Please design the structure that joins everything in a 61 g quadcopter. Datum: rotor-cross centre, x aft, z = 0 lying 5 mm above the floor.

- Four motors, can 7.0 dia x 14.8, 16 overall, pushed in from below. Axes at (±47.5, 0) with can tops at z 24.3, and (0, ±42.5) at z 18.5. Each has two 0.6 mm leads to the board.
- Air ducts of 45 mm bore surround the motors.
- Board 35 x 29 x 0.8, top face z 21, 1.6 holes at (-9.4, -11.8) and (9.4, 11.8), fitted from below.
- Foam body over it, clamped by a plate with 1.4 mm screws at (±20.2, ±10), bearing at z 30.6.
- Lid below at z 12, 1.4 mm screws at (±20.2, ±13.7), hooks at x 6.9 on both sides catching at z 18.6.
- Wires leave the sides at x ±14.5.

Each motor lifts 0.26 N; expect 1 m falls. 100,000 a year.

Motor axes, board and lid all need true positions from one part, so this is a single ABS injection moulding. A 46 x 33 mm hub, open below, has 1.3 mm walls and a 1.1 mm ceiling. Its ends are scooped to follow the ducts.

Each arm is a channel 4 wide and 4.5 deep, open below, so it blocks little air and hides the leads. Two ribs in it pinch the pair. Past the root the modulus is about 9 mm³, so full thrust gives 0.26 x 22 / 9 = 0.6 MPa; falls decide the rest and need a test. A 1.4 mm gusset over the hub stiffens each root.

The motor collars have a 7.16 bore with four ribs at 6.94 across, which spring the collar slightly to grip the can. A lip above takes the thrust. Two prongs carry 0.35 mm barbs under the can's rim. A blade of the upper mould half forms the barb faces, so no slides are needed. Four posts take the plate's screws.

The part in build123d (millimetres):

```python
"""Frame."""

import functools
import math
from build123d import *

LONG_ARM, SHORT_ARM = 47.5, 42.5        # rotor axis from the middle: front and rear, sides
LONG_TOP, SHORT_TOP = 25.3, 19.5        # top of the motor tubes
ROTORS = {                              # heading of the arm, reach, top of the tube, blade angle at rest
    "front": (180, LONG_ARM, LONG_TOP, 89),
    "rear": (0, LONG_ARM, LONG_TOP, 50),
    "left": (-90, SHORT_ARM, SHORT_TOP, -52),
    "right": (90, SHORT_ARM, SHORT_TOP, -29),
}
WALL, DRAFT = 1, 1                      # mouldings
POST_X, POST_Y, POST_D, POST_TOP = 20.2, 10, 3.4, 30.6
PILOT_D = 1.1
POSTS = [(i * POST_X, j * POST_Y) for i in (-1, 1) for j in (-1, 1)]
HUB_LONG, HUB_WIDE, HUB_R, HUB_RIM, HUB_TOP = 46, 33, 2.5, 12, 24.5
HUB_WALL, CEILING_T = 1.3, 1.1
ARCH_X, ARCH_W, ARCH_TOP = 14.5, 5, 19.8   # four vents in the side walls, clear of the arms; the lamp leads and the antenna pass through them
HUB_SCOOP = 26.3                        # the hub's ends follow the ducts at this radius
SPRUE_POST_D = 3                        # the frame is filled through this post
ARM_TOP, ARM_DEEP, ARM_WIDE, ARM_SLOT = 20.5, 4.5, 4, 1.6
ROOT_WIDE, ROOT_LONG, EAR_OUT, EAR_D, EAR_SPAN = 5.5, 4, 8, 2.6, 7.5
PINCH, PINCH_D, PINCH_LEAN = 1, 1.2, 0.05   # two ribs close in towards the channel's roof, where they squeeze the pair of leads
SPINE_T, SPINE_TOP, GUSSET_OUT = 1.4, 28.5, 4   # a gusset on each arm runs on over the hub to the opposite arm
KNEE_FLAT, KNEE_LONG = 3.6, 8.5         # a rib inside the hub backs each gusset, and the board rests on the two side ones
TUBE_R, TUBE_LONG, TUBE_LIP_D = 4.5, 9.3, 4.2
TUBE_BORE = 7.16                        # clear of the 7 mm can
GUIDE_RIBS, GUIDE_W, GUIDE_GRIP = (-155, -25, 25, 155), 0.8, 0.03   # two pairs of ribs grip the can by springing the tube oval
TUBE_RIB_W, TUBE_RIB_OUT, TUBE_RIB_DOWN = 4.1, 5.5, 4
PRONG_W, PRONG_IN, PRONG_REACH = 1.8, 4.3, 19.5   # two prongs stand off the can and end this far under the tube's top
BARB, BARB_LONG, BARB_PLAY = 0.35, 1.4, 0.25      # their barbs close under the can's rim
BOSS_D = 3.2
HOLDER_SCREWS = [(i * 20.2, j * 13.7) for i in (-1, 1) for j in (-1, 1)]   # these hold the lid
VENTS = [(i * 10, j * 6.2) for i in (-1, 1) for j in (-1, 1)]
VENT_LONG, VENT_WIDE = 14, 7
HOOK_X = 6.9
HOOK_W = 3.2
HOOK_Z = 18.6
MOTOR_D = 7
CAN_LONG = 14.8
BOARD_TOP = 21
BOARD_SCREWS = [(s * 9.4, s * 11.8) for s in (-1, 1)]
BOARD_RESTS = [(-15.5, 12.5), (-15.5, -12.5), (15.5, -12.5)]
CEILING = HUB_TOP - CEILING_T
LEAN = math.tan(math.radians(DRAFT))


def frustum(x0, x1, y0, y1, z0, z1, lean=LEAN):
    """A block with draft: x0 to x1 by y0 to y1 at z0, and narrower by lean towards z1."""
    high, up = abs(z1 - z0), z1 > z0
    d, at = lean * high, Plane((x0, y1 if up else y0, z0), x_dir=(1, 0, 0), z_dir=(0, -1 if up else 1, 0))
    return Solid.make_wedge(x1 - x0, high, y1 - y0, d, d, x1 - x0 - d, y1 - y0 - d, at)


def pin(x, y, d, z0, z1, lean=LEAN):
    """A round pin with draft: d across at z0, and narrower by lean towards z1."""
    high, at = abs(z1 - z0), Plane((x, y, z0), x_dir=(1, 1, 0), z_dir=(0, 0, z1 - z0))
    return Solid.make_cone(d / 2, d / 2 - lean * high, high, at) if lean else Solid.make_cylinder(d / 2, high, at)


def both_sides(shape):
    return [shape, shape.mirror(Plane.XZ)]


def hub_block(inset, z0, z1):
    """The hub's drafted outline between two heights, inset from its outside."""
    at = lambda z: inset + LEAN * (z - HUB_RIM)
    with BuildPart() as block:
        with BuildSketch(Plane.XY.offset(z0)):
            RectangleRounded(HUB_LONG - 2 * at(z0), HUB_WIDE - 2 * at(z0), HUB_R - at(z0))
        extrude(amount=z1 - z0, taper=DRAFT)
        add([pin(s * LONG_ARM, 0, 2 * (HUB_SCOOP + at(z1 + 1)), z1 + 1, z0 - 1) for s in (-1, 1)], mode=Mode.SUBTRACT)
    return block.part


def arm_line(reach, top):
    """The arm's back, (out, z), from the hub's wall to the tube; the short arms drop to their lower tubes."""
    wall = min(reach - HUB_SCOOP, HUB_WIDE / 2) if reach == SHORT_ARM else reach - HUB_SCOOP
    return [(wall, ARM_TOP), (wall + EAR_OUT + 2, ARM_TOP), (reach - TUBE_R - 0.6, min(ARM_TOP, top - 3))]


def under_arm(reach, top, down, start, end, wide, at):
    """All that lies lower than `down` beneath the arm's back, between start and end; it is `wide` across at height `at`."""
    line = arm_line(reach, top)
    back = [(0, ARM_TOP), *line[1:], (reach, line[-1][1])]
    half = wide / 2 + LEAN * (at + 1)
    with BuildPart() as part:
        with BuildSketch(Plane.XZ):
            Polygon((0, -1), (reach, -1), *[(u, z - down) for u, z in back[::-1]], align=None)
        extrude(amount=6, both=True)
        add(frustum(start, end, -half, half, -1, ARM_TOP + 1), mode=Mode.INTERSECT)
    return part.part


def spine(reach, top, grow=0):
    """The rib along x from the hub's middle over its wall and down onto the arm; with grow, its room in the foam."""
    wall = arm_line(reach, top)[0][0]
    toe, low = wall + GUSSET_OUT + grow, ARM_TOP - 0.5
    with BuildPart() as part:
        with BuildSketch(Plane.XZ):
            Polygon((0, low), (toe, low), (toe, ARM_TOP + 0.3 + grow), (wall + 0.3 + grow, SPINE_TOP - 1.5 + grow), (wall - 2.5, SPINE_TOP + grow), (0, SPINE_TOP + grow), align=None)
        extrude(amount=3, both=True)
        add(frustum(-1, reach, -SPINE_T / 2 - grow, SPINE_T / 2 + grow, HUB_TOP, 40, 0.6 * LEAN).fuse(
            frustum(-1, reach, -SPINE_T / 2 - grow, SPINE_T / 2 + grow, HUB_TOP, 0, -0.6 * LEAN)), mode=Mode.INTERSECT)
    return part.part


def tube_core(top):
    """The bore of a motor tube with its lead-in, and the ribs left standing."""
    lip, mouth, face = top - WALL, top - TUBE_LONG, MOTOR_D / 2 - GUIDE_GRIP
    with BuildPart() as part:
        add(pin(0, 0, TUBE_BORE, lip, mouth - 0.5, -0.55 * LEAN))
        rib = Solid.make_loft([Wire.make_polygon([(face, -w, z), (face + 0.4, -w - 0.4, z), (face + 0.4, w + 0.4, z), (face, w, z)])
                               for z, w in ((top, GUIDE_W / 2), (mouth - 1, GUIDE_W / 4))], ruled=True)
        add([Rot(0, 0, turn) * rib for turn in GUIDE_RIBS], mode=Mode.SUBTRACT)
        add(pin(0, 0, MOTOR_D + 0.45, mouth, mouth + 1.2, 0.3))
    return part.part


def barb_blade(top):
    """A blade of the upper mould half: it slits the tube's top, runs down inside its two ribs and forms the faces of the barbs."""
    rim, half = top - WALL - CAN_LONG - BARB_PLAY, PRONG_W / 2 + 0.05
    with BuildPart() as part:
        add(frustum(-half, half, -PRONG_IN, PRONG_IN, rim, top + 1, -0.55 * LEAN))
        slit = half + 0.55 * LEAN * (top - TUBE_RIB_DOWN - rim)
        add(frustum(-slit, slit, -TUBE_RIB_OUT, TUBE_RIB_OUT, top - TUBE_RIB_DOWN, top + 1, -0.55 * LEAN))
    return part.part


def prong(top):
    rim, end, tip = top - WALL - CAN_LONG - BARB_PLAY, top - PRONG_REACH, MOTOR_D / 2 - BARB
    with BuildPart() as part:
        with BuildSketch(Plane.YZ):
            Polygon((tip, top), (tip, rim - 0.4), (PRONG_IN - 0.4, rim - BARB_LONG), (PRONG_IN, rim - BARB_LONG - 0.6), (PRONG_IN + 0.05, end),
                    (TUBE_RIB_OUT + 1, end), (TUBE_RIB_OUT + 1, top), align=None)
        extrude(amount=PRONG_W, both=True)
        add(frustum(-PRONG_W / 2, PRONG_W / 2, 0, TUBE_RIB_OUT, top - TUBE_LONG, end - 1, 0.55 * LEAN), mode=Mode.INTERSECT)
        add(barb_blade(top), mode=Mode.SUBTRACT)
    return part.part


@functools.cache
def arm_core(reach, top):
    """What the lower mould half forms on one arm: gate in the hub's wall, wire channel and bore of the tube."""
    wall, floor = arm_line(reach, top)[0][0], ARM_TOP - ARM_DEEP
    with BuildPart() as part:
        add(under_arm(reach, top, WALL + 0.05, wall - 3, reach - TUBE_R + 0.1, ARM_SLOT, ARM_TOP - WALL))
        add([pin(wall + EAR_OUT, s * (PINCH + PINCH_D) / 2, PINCH_D, ARM_TOP - WALL, floor, PINCH_LEAN) for s in (-1, 1)], mode=Mode.SUBTRACT)   # ribs that pinch the leads
        add(under_arm(reach, top, ARM_DEEP, wall - 3, reach - 2, ARM_WIDE + 0.3, floor))
        add(under_arm(reach, top, ARM_DEEP, wall - 3.2, wall + ROOT_LONG + 0.8, ROOT_WIDE + 0.3, floor))
        add(Pos(reach, 0, 0) * tube_core(top))
    return part.part


@functools.cache
def arm(reach, top):
    """One arm along x with its motor tube, before it is cored."""
    wall, floor, mouth = arm_line(reach, top)[0][0], ARM_TOP - ARM_DEEP, top - TUBE_LONG
    with BuildPart() as part:
        add(pin(reach, 0, 2 * TUBE_R, top, mouth, -0.8 * LEAN))
        fillet(part.edges().sort_by(Axis.Z)[-1], 0.6)
        add(frustum(reach - TUBE_RIB_W / 2, reach + TUBE_RIB_W / 2, -TUBE_RIB_OUT, TUBE_RIB_OUT, mouth, top - TUBE_RIB_DOWN, 0.55 * LEAN))
        beam = under_arm(reach, top, 0, wall - 1, reach - 2.5, ARM_WIDE, ARM_TOP).fuse(under_arm(reach, top, 0, wall - 1, wall + ROOT_LONG + 0.3, ROOT_WIDE, ARM_TOP))
        add(beam.cut(under_arm(reach, top, ARM_DEEP, 0.5, reach - 0.5, 9, floor)))
        add([pin(wall + EAR_OUT, s * (EAR_SPAN - EAR_D) / 2, EAR_D, floor, ARM_TOP - 0.8) for s in (-1, 1)])
        add(spine(reach, top))
        add(pin(reach, 0, TUBE_LIP_D, top + 1, top - 2, 0), mode=Mode.SUBTRACT)
        with Locations((reach, 0, 0)):
            add(barb_blade(top), mode=Mode.SUBTRACT)
            add(both_sides(prong(top)))
    return part.part


def arm_places():
    return [(Rot(0, 0, heading), reach, top) for heading, reach, top, _ in ROTORS.values()]


def knee(reach, top):
    wall = arm_line(reach, top)[0][0]
    with BuildPart() as part:
        with BuildSketch(Plane.XZ):
            Polygon((wall, BOARD_TOP), (wall, HUB_TOP), (wall - KNEE_LONG, HUB_TOP), (wall - KNEE_LONG, CEILING), (wall - KNEE_FLAT, BOARD_TOP), align=None)
        extrude(amount=SPINE_T / 2, both=True)
    return part.part


@functools.cache
def hub_core():
    """The room in the hub, with bosses and rests left standing, and the arches in its side walls."""
    with BuildPart() as part:
        add(hub_block(HUB_WALL, -1, CEILING))
        fillet(part.faces().sort_by(Axis.Z)[-1].edges(), 0.4)
        add([pin(x, y, BOSS_D, BOARD_TOP, CEILING + 1, -LEAN) for x, y in BOARD_SCREWS], mode=Mode.SUBTRACT)
        add([pin(x, y, 1.6, BOARD_TOP, CEILING + 1, -LEAN) for x, y in BOARD_RESTS], mode=Mode.SUBTRACT)
        add([turn * knee(reach, top) for turn, reach, top in arm_places()], mode=Mode.SUBTRACT)
        for x, y in HOLDER_SCREWS:
            x0, x1 = sorted((x - math.copysign(BOSS_D / 2, x), math.copysign(HUB_LONG, x)))
            y0, y1 = sorted((y - math.copysign(BOSS_D / 2, y), math.copysign(HUB_WIDE, y)))
            add(frustum(x0, x1, y0, y1, HUB_RIM, CEILING + 1, -LEAN), mode=Mode.SUBTRACT)
        with GridLocations(2 * ARCH_X, HUB_WIDE - 1, 2, 2):
            add(frustum(-ARCH_W / 2, ARCH_W / 2, -1.3, 1.3, ARCH_TOP, -1, -LEAN))
        add([pin(x, y, PILOT_D + 0.06, HUB_RIM - 1, HUB_RIM + 4.8, 0.6 * LEAN) for x, y in HOLDER_SCREWS])
        add([pin(x, y, PILOT_D + 0.06, BOARD_TOP - 1, HUB_TOP + 0.5, 0.6 * LEAN) for x, y in BOARD_SCREWS])
    return part.part


def hub_slots():
    """Slots for the lid's hooks, and vents in the ceiling: the upper mould half forms them."""
    half = HOOK_W / 2 + 0.3
    slots = both_sides(frustum(HOOK_X - half, HOOK_X + half, HUB_WIDE / 2 - 2, HUB_WIDE / 2 + 1, HOOK_Z, HUB_TOP + 1, -LEAN))
    with BuildPart() as vents:
        with BuildSketch(Plane.XY.offset(CEILING)):
            with Locations(*VENTS):
                RectangleRounded(VENT_LONG, VENT_WIDE, 2)
        extrude(amount=2)
    return [*slots, *vents.part.solids()]


with BuildPart() as part:
    add(hub_block(0, HUB_RIM, HUB_TOP))
    add([turn * arm(reach, top) for turn, reach, top in arm_places()])
    add([pin(x, y, POST_D, HUB_TOP - 0.5, POST_TOP) for x, y in POSTS])
    add(pin(0, 0, SPRUE_POST_D, HUB_TOP - 0.5, POST_TOP))
    add(hub_core(), mode=Mode.SUBTRACT)
    add([turn * arm_core(reach, top) for turn, reach, top in arm_places()], mode=Mode.SUBTRACT)
    add(hub_slots(), mode=Mode.SUBTRACT)
    add([pin(x, y, PILOT_D + 0.05, POST_TOP, POST_TOP - 5, 0.6 * LEAN) for x, y in POSTS], mode=Mode.SUBTRACT)
    add([pin(x, y, 1.7, HUB_TOP + 0.1, HUB_RIM + 5.8, 0.015) for x, y in HOLDER_SCREWS], mode=Mode.SUBTRACT)   # cored, so that the corner does not sink

result = part.part
```
